Each end of a track trolley's side beam, a box 30 wide and 80 high with 3 mm walls, needs a core that closes it against rain and holds the wheel block below; 80 are needed a year, one pattern for both ends. From the axle's plane at the beam's mid-height, with the open end 65 mm away, the core takes the block's M6 screws at ±32 along the beam and 6 mm dowels at ±15 from below, a target block's M4 screws at ±13 from above, an end cover's M5 screws at ±30 in height, and, at one end of the beam only, M6 brake screws at ±30 through the side, each pulling up to 2.3 kN. The wheel stands 80 mm outboard of the beam's centre and may strike with 500 N, and at the brake's end a sensor lead comes up through a 12 mm hole 2 mm outboard of the beam's centre and goes on along the beam.

A 3 mm wall gives an M6 screw three turns, which strip out of the beam's 6063 at about 5.4 kN. That is more than the brake's 2.3 kN, but less than the 6 kN or so to which the screw is tightened, so that it stays fast under the brake and under the wheel's 500 × 80 = 40 N m. So the threads go into a solid core: 13 mm deep for the wheel block, and right through its 23.6 mm width for the brake.

The core is milled from 6061 plate, then stood on edge for the block's seats. At 23.6 × 73.6 mm it leaves 0.4 mm of play in the bore for the adhesive that also seals the end. It is 106 mm long, from the open end to 41 mm past the axle, so every screw lands in it.

Two windows take out metal between the screws. The middle one, 44 × 36 mm, is also the lead's turning room: the lead enters from below and leaves through a 10 mm hole toward the beam's middle. One dowel sits in a reamed hole and the other in a slot, so that small errors in their spacing don't jam the block.

The part in build123d (millimetres):

```python
"""Side plug. Fills and, bonded in, seals an end of the side beam over its wheel; the origin lies in the axle's plane"""

import math
from build123d import *

PITCH = {3: 0.5, 4: 0.7, 5: 0.8, 6: 1, 8: 1.25, 10: 1.5}
LEAD_IN = 0.5
PLAY = 0.4  # of a spigot in the raw bore of a small tube
DOWEL_D = 6
DOWEL_SEAT = 8
TIGHT = 0.02  # a dowel is pressed into a hole reamed so much under, and slides in one reamed so much over
BEAM_H = 80
BEAM_T = 3  # wall
STUB_END_X = 642
POCKET_R = 9
STUB_END_T = 18
SIDE_W, SIDE_L = 30, 800
SIDE_X = STUB_END_X + STUB_END_T + SIDE_W / 2
SIDE_PLUG_L, SIDE_PLUG_WAY_D, SIDE_PLUG_WAY_Z = 106, 10, 10
COVER_SCREW_Z = 30
DATUM_SCREW_Y = 13
WHEELBASE = 670
BLOCK_SCREW_Y = 32
BLOCK_DOWEL_Y = 15
LEAD_WAY_D = 12
LEAD_WAY_X = SIDE_X + 2
BRAKE_SCREW_Y = 30
UP = (0, 0, 1)
DOWN = (0, 0, -1)
RIGHT = (1, 0, 0)
NEAR = (0, -1, 0)
FAR = (0, 1, 0)
SIDES = (-1, 1)


def at(x, y, z, way=UP, x_dir=None):
    """A place whose z axis points that way."""
    return Location(Plane((x, y, z), x_dir=x_dir, z_dir=way))


def revolved(*outline):
    """A solid of revolution about z from (radius, z) corners."""
    with BuildPart() as body:
        with BuildSketch(Plane.XZ):
            Polygon(*outline, align=None)
        revolve(axis=Axis.Z)
    return body.part


def point_depth(d):
    return d / 2 / math.tan(math.radians(59))


class PlainHole(BasePartObject):
    """A hole down from the current locations; mouth is the diameter of its countersink."""

    def __init__(self, d, depth, mouth=0):
        top = [(mouth / 2, 0), (d / 2, (d - mouth) / 2)] if mouth else [(d / 2, 0)]
        super().__init__(revolved((0, 0), *top, (d / 2, -depth), (0, -depth)), mode=Mode.SUBTRACT)


class TappedHole(BasePartObject):
    """Blind thread, drilled three pitches deeper."""

    def __init__(self, m, depth):
        core, drilled = round(m - PITCH[m], 1), depth + 3 * PITCH[m]
        super().__init__(revolved((0, 0), (m / 2, 0), (m / 2, -depth), (core / 2, -depth), (core / 2, -drilled), (0, -drilled - point_depth(core))), mode=Mode.SUBTRACT)


class ReamedHole(BasePartObject):
    """Blind H7 hole with a lead-in, drilled 1 deeper than it is reamed."""

    def __init__(self, d, depth):
        r = d / 2
        super().__init__(revolved((0, 0), (r + LEAD_IN, 0), (r, -LEAD_IN), (r, -depth), (r - 0.1, -depth), (r - 0.1, -depth - 1), (0, -depth - 1 - point_depth(d - 0.2))), mode=Mode.SUBTRACT)


class DowelSlot(BasePartObject):
    """Of a pair of dowels one locates, in a hole; the other only clocks, in this slot along x."""

    def __init__(self, d, depth):
        with BuildPart() as slot:
            with BuildSketch():
                SlotOverall(d + 2, d + 0.05)
            extrude(amount=-depth)
        super().__init__(slot.part, mode=Mode.SUBTRACT)


def end_edges(part, axis, end):
    """The outer edges of the first (0) or last (-1) face along an axis."""
    return part.faces().filter_by(axis).sort_by(axis)[end].outer_wire().edges()


w, h, end = SIDE_W - 2 * BEAM_T - PLAY, BEAM_H - 2 * BEAM_T - PLAY, (WHEELBASE - SIDE_L) / 2
with BuildPart() as plug:
    with BuildSketch(Plane.YZ):
        with Locations((end + SIDE_PLUG_L / 2, 0)):
            RectangleRounded(SIDE_PLUG_L, h, 1)
        RectangleRounded(44, 36, POCKET_R, mode=Mode.SUBTRACT)
        with Locations((end + 16, 0)):
            RectangleRounded(22, 46, POCKET_R, mode=Mode.SUBTRACT)
    extrude(amount=w / 2, both=True)
    chamfer(end_edges(plug, Axis.X, 0) + end_edges(plug, Axis.X, -1), LEAD_IN)
    with Locations(*[at(w / 2, s * BRAKE_SCREW_Y, 0, RIGHT) for s in SIDES]):
        PlainHole(6, w)
    with Locations(*[at(0, s * BLOCK_SCREW_Y, -h / 2, DOWN) for s in SIDES]):
        TappedHole(6, 13)
    with Locations(at(0, -BLOCK_DOWEL_Y, -h / 2, DOWN)):
        ReamedHole(DOWEL_D + TIGHT, DOWEL_SEAT)
    with Locations(at(0, BLOCK_DOWEL_Y, -h / 2, DOWN, FAR)):
        DowelSlot(DOWEL_D, DOWEL_SEAT)
    with Locations(at(LEAD_WAY_X - SIDE_X, 0, -h / 2, DOWN)):  # the odometer's lead comes up into the window, and goes on along the beam
        PlainHole(LEAD_WAY_D, h / 2)
    with Locations(at(0, end + SIDE_PLUG_L, SIDE_PLUG_WAY_Z, FAR)):
        PlainHole(SIDE_PLUG_WAY_D, end + SIDE_PLUG_L)
    with Locations(*[(0, s * DATUM_SCREW_Y, h / 2) for s in SIDES]):
        TappedHole(4, 9)
    with Locations(*[at(0, end, s * COVER_SCREW_Z, NEAR) for s in SIDES]):
        TappedHole(5, 11)

result = plug.part
```
